- One half of a robot's waist cover; the same part serves front and back, so 40 a year.
- Datum: the trunk's vertical axis, heights from the floor; described for the front.
- Two upright box columns, 30 mm wide, stand at x = ±45. Their front faces are 30 mm ahead of the axis, with an M4 thread each at 465 mm.
- Skirt below: its top edge is a circle of radius 124 at 410 mm.
- Belly cover above: starts at 505 mm as a rounded oval, 204 mm wide and 184 mm deep.
- Electrical units on the columns reach x = ±90, within 30 mm of the axis fore and aft; cables run between the columns.
- A T-shirt hangs over it. Hand pressure only; dry indoor air.

This cover has to lead from a round skirt to an oval belly, so its section changes all the way up. Printing in PA12 gives that shape without a tool; it is then sanded and painted.

It runs from 411 to 499 mm and narrows from a circle of radius 123 to an oval 204 × 184 mm, so the shirt meets no large step at either end. The wall is 2.5 mm, and both ends are open for columns and cables. It stops 0.3 mm short of the middle plane, so two halves leave a 0.6 mm seam.

The columns lie about 60 mm behind the skin. Instead of brackets, two 15 mm bosses reach back to them. Each ends in a 4 mm seat, so an M4 × 8 screw gets 4 mm into the column. A 10 mm bore leads the screw and driver in from the front.

The part in build123d (millimetres):

```python
"""Waist shell."""

import math
from bisect import bisect
from itertools import accumulate
from build123d import *

X = Vector(1, 0, 0)
Y = Vector(0, 1, 0)
SIDES = {1: "left", -1: "right"}
CLEAR = {2: 2.4, 3: 3.4, 4: 4.5, 5: 5.5, 6: 6.6}
WALL, SEAM = 2.5, 0.6  # covers, and the gap between two of them
COLUMN_X = 45
COLUMN_D = 60
SHELL_SCREW_Z = dict(chest=(705,), belly=(545,), waist=(465,))
WAIST_ROWS = [(z, -w, w, -d, d, n, 0) for z, w, d, n in [(411, 123, 123, 2), (435, 111, 107, 2.1), (465, 104, 96, 2.4), (499, 102, 92, 2.6)]]


def rounds(way, spots, d, length, mode=Mode.ADD):
    """Cylinders that start at the spots and run along way."""
    with Locations(*[Plane(p, z_dir=way) for p in spots]):
        Cylinder(d / 2, length, align=(Align.CENTER, Align.CENTER, Align.MIN), mode=mode)


def holes(way, spots, d, depth):
    rounds(way, spots, d, depth, Mode.SUBTRACT)


def slab(xs, ys, zs, mode=Mode.ADD):
    """A box from and to along each axis."""
    with Locations((sum(xs) / 2, sum(ys) / 2, sum(zs) / 2)):
        Box(*(abs(b - a) for a, b in (xs, ys, zs)), mode=mode)


def even(rows, count):
    """Rows at even steps, on curves that pass through the given ones and never overshoot them."""
    steps = [math.hypot(b[0] - a[0], max(abs(v - u) for u, v in zip(a[1:5], b[1:5]))) for a, b in zip(rows, rows[1:])]
    rates = [[(v - u) / h for u, v in zip(a, b)] for a, b, h in zip(rows, rows[1:], steps)]
    slopes = [rates[0], *([2 * p * q / (p + q) if p * q > 0 else 0 for p, q in zip(a, b)] for a, b in zip(rates, rates[1:])), rates[-1]]
    out = []
    for i in range(count):
        s, k = i * sum(steps) / (count - 1), 0
        while k < len(steps) - 1 and s > steps[k]:
            s, k = s - steps[k], k + 1
        t, h = s / steps[k], steps[k]
        out.append([(1 + 2 * t) * (1 - t) ** 2 * a + t * (1 - t) ** 2 * h * p + t * t * (3 - 2 * t) * b + t * t * (t - 1) * h * q
                    for a, b, p, q in zip(rows[k], rows[k + 1], slopes[k], slopes[k + 1])])
    return out


def hoop_of(z, x0, x1, y0, y1, n, folds, count, widest):
    """A superellipse in two halves; folds is the depth of nine soft waves round it, 0 on this cover."""
    edges, mid = [], (y0 + y1) / 2 if widest is None else widest
    for side in (1, -1):
        fine = []
        for k in range(401):
            t = k * math.pi / 400
            u, v = abs(math.sin(t)) ** (2 / n) * (0 < k < 400), math.copysign(abs(math.cos(t)) ** (2 / n), math.cos(t))
            fine.append(Vector(-side * u * (x1 - x0) / 2, side * v * (y1 - mid if side * v > 0 else mid - y0), 0))
        run = [0, *accumulate((b - a).length for a, b in zip(fine, fine[1:]))]
        marks = [(bisect(run, s := run[-1] * k / count) - 1, s) for k in range(1, count)]
        points = [fine[0], *(fine[i] + (fine[i + 1] - fine[i]) * ((s - run[i]) / (run[i + 1] - run[i])) for i, s in marks), fine[-1]]
        points = [p + p.normalized() * (side * folds * math.cos(9 * math.pi * k / count)) + Vector((x0 + x1) / 2, mid, z) for k, p in enumerate(points)]
        edges.append(Edge.make_spline(points, [X * (k * side * run[-1] / count) for k in (-1, 1)], parameters=list(range(count + 1)), scale=False))
    return Wire(edges)


def skin(rows, wall=0, ends=(0, 0), count=14, steps=20, widest=None):
    """A smooth body along z through rows. With a wall it is the room inside, whose two ends lie in by ends (out, if negative)."""
    rows = even(rows, steps)
    near = [(rows[max(k - 1, 0)], rows[min(k + 1, steps - 1)]) for k in range(steps)]
    rows = [[r[0], *(r[i] + wall * math.hypot(1, (b[i] - a[i]) / (b[0] - a[0])) * (1 if i % 2 else -1) for i in range(1, 5)), *r[5:]] for r, (a, b) in zip(rows, near)]
    if any(ends):
        def at(z):
            k = min(max(bisect([r[0] for r in rows], z), 1), steps - 1)
            return [a + (b - a) * (z - rows[k - 1][0]) / (rows[k][0] - rows[k - 1][0]) for a, b in zip(rows[k - 1], rows[k])]
        low, high = rows[0][0] + ends[0], rows[-1][0] - ends[1]
        rows = even([at(low), *(r for r in rows[1:-1] if low + 0.3 < r[0] < high - 0.3), at(high)], steps)
    return Solid.make_loft([hoop_of(*r, count, widest) for r in rows])


rows = WAIST_ROWS
closed = False
side = -1
heights = SHELL_SCREW_Z["waist"]

seats = [Vector(k * COLUMN_X, side * COLUMN_D / 2, z) for k in SIDES for z in heights]
with BuildPart() as half:
    add(skin(rows))
    with BuildPart(mode=Mode.SUBTRACT):
        add(skin(rows, WALL, (-1, WALL if closed else -1)))
        holes(Y * side, seats, 15, 120)
    slab((-200, 200), (side * SEAM / 2, side * 200), (0, 1000), Mode.INTERSECT)
    holes(Y * side, seats, CLEAR[4], 10)
    holes(Y * side, [p + Y * (side * 4) for p in seats], 10, 120)

result = half.part
```
